One plate has to pass four things to a 16 mm latch shaft. Take the close button's axis as x = 0 and the shaft's axis as z = 0.

The shaft has a flat from x = 20 to 100, with M4 threads at x = 30 and 90. From the front, a 6 mm push rod presses at x = 0, z = −44, with about 25 N. From behind, a coil's 6 mm plunger presses at x = 92, z = 36, with up to 90 N. A return spring's eye, 6 mm inside, hooks on at x = −9, z = −22. A locking bolt of 8 mm rises behind the plate at x = 80, up to z = −20, and must stop it turning.

In the plate's plane, a latch on the shaft fills x = 8 to 16 from z = −14 upward. Walls stand at x = −15 and x = 110. The shaft turns 13°. 2,000 a year.

All four contacts lie near one plane, so a flat plate does the job without bends. I laser-cut it from 3 mm sheet and screw it to the shaft's flat through two 4.5 mm holes.

The upper arm meets the coil. It is 14 mm wide, and the plunger meets it 28 mm above the hub strip, so 90 N gives 2.5 N m on a modulus of 14 × 3² / 6 = 21 mm³, or 120 MPa. S355 carries that through many thousands of blows.

The lower arm must reach the button past the latch. It runs below z = −17, 3 mm under the latch's hub, and ends at z = −51, beyond the push rod.

At its side stands a tang 3 mm high with a 6 mm head, so the spring's eye can be tipped over it and stays on. The head ends 1 mm from the wall, no more than the thickness of the spring's wire, so the eye goes on before the plate is screwed down. A lug 14 mm wide hangs to z = −24, which gives the locking bolt 4 mm of overlap.

Tumbling takes off the sharp edges before zinc plating.

The model, in build123d:

```python
"""Paddle. The close button's axis lies at x = 70 here, and the shaft's axis at z = 0; y runs rearward from the plate's front face."""

from math import acos, sin, tan
from build123d import *

CUT = Mode.SUBTRACT
PARTITION_T = 5
INNER_X, OUTER_X = 50, 180  # the faces toward x = 0 of the walls on either side of the plate
INNER_FACE = INNER_X + PARTITION_T
BUTTON_X = 70
BUTTON_Z = 272
CLOSE = (55, 316)
LATCH_SHAFT_D = 16
PADDLE_ANCHOR = 22
PADDLE_SPRING_X = INNER_FACE + 6
PADDLE_T, PADDLE_FLAT, PADDLE_SCREW_XS, TANG_W = 3, (90, 170), (100, 160), 3
COIL_X = OUTER_X - 18
COIL_ARM = 36
MAGNET_X = 150
PADDLE_LUG = 24


def outline(points):
    """A face through the corners (u, v), or (u, v, radius) where a corner is rounded."""
    marks = []
    for before, corner, after in zip(points[-1:] + points[:-1], points, points[1:] + points[:1]):
        here = Vector(corner[:2])
        if len(corner) < 3 or not corner[2]:
            marks.append([here])
            continue
        a, b = (Vector(before[:2]) - here).normalized(), (Vector(after[:2]) - here).normalized()
        half = acos(a.dot(b)) / 2
        run = corner[2] / tan(half)
        marks.append([here + a * run, here + (a + b).normalized() * corner[2] * (1 / sin(half) - 1), here + b * run])
    if sum(p[0] * q[1] - q[0] * p[1] for p, q in zip(points, points[1:] + points[:1])) < 0:
        marks = [m[::-1] for m in marks[::-1]]
    edges = []
    for mark, following in zip(marks, marks[1:] + marks[:1]):
        if len(mark) == 3:
            edges.append(Edge.make_three_point_arc(*mark))
        if (following[0] - mark[-1]).length > 1e-6:
            edges.append(Edge.make_line(mark[-1], following[0]))
    return Face(Wire(edges))


def shape(points, mode=Mode.ADD):
    add(outline(list(points)), mode=mode)


def discs(d, *centres, mode=Mode.ADD):
    with Locations(*centres):
        Circle(d / 2, mode=mode)


def holes(d, *centres):
    discs(d, *centres, mode=CUT)


button, coil_arm, foot, top, half, tang = BUTTON_X - 6, COIL_X - 7, BUTTON_Z - CLOSE[1] - 7, COIL_ARM + 7, LATCH_SHAFT_D / 2, PADDLE_SPRING_X - 1.5
with BuildPart() as p:
    with BuildSketch(Plane.XZ):
        shape([(PADDLE_FLAT[0] + 1, half, 2), (coil_arm, half, 4), (coil_arm, top, 3), (PADDLE_FLAT[1] - 1, top, 3), (PADDLE_FLAT[1] - 1, -half, 2),
               *[(MAGNET_X + s * 7, z, 3) for s in (1, -1) for z in (-half, -PADDLE_LUG)[::s]],
               (110, -half, 4), (110, -25, 6), (80, foot, 4), (button, foot, 3), (button, -17, 1), (PADDLE_FLAT[0] + 1, -17, 2)])
        with Locations((tang, -PADDLE_ANCHOR)):
            Rectangle(button - tang, TANG_W, align=(Align.MIN, Align.CENTER))
            RectangleRounded(3.5, 2 * TANG_W, 1, align=(Align.MAX, Align.CENTER))
        holes(4.5, *[(x, 0) for x in PADDLE_SCREW_XS])
    extrude(amount=-PADDLE_T)

result = p.part
```
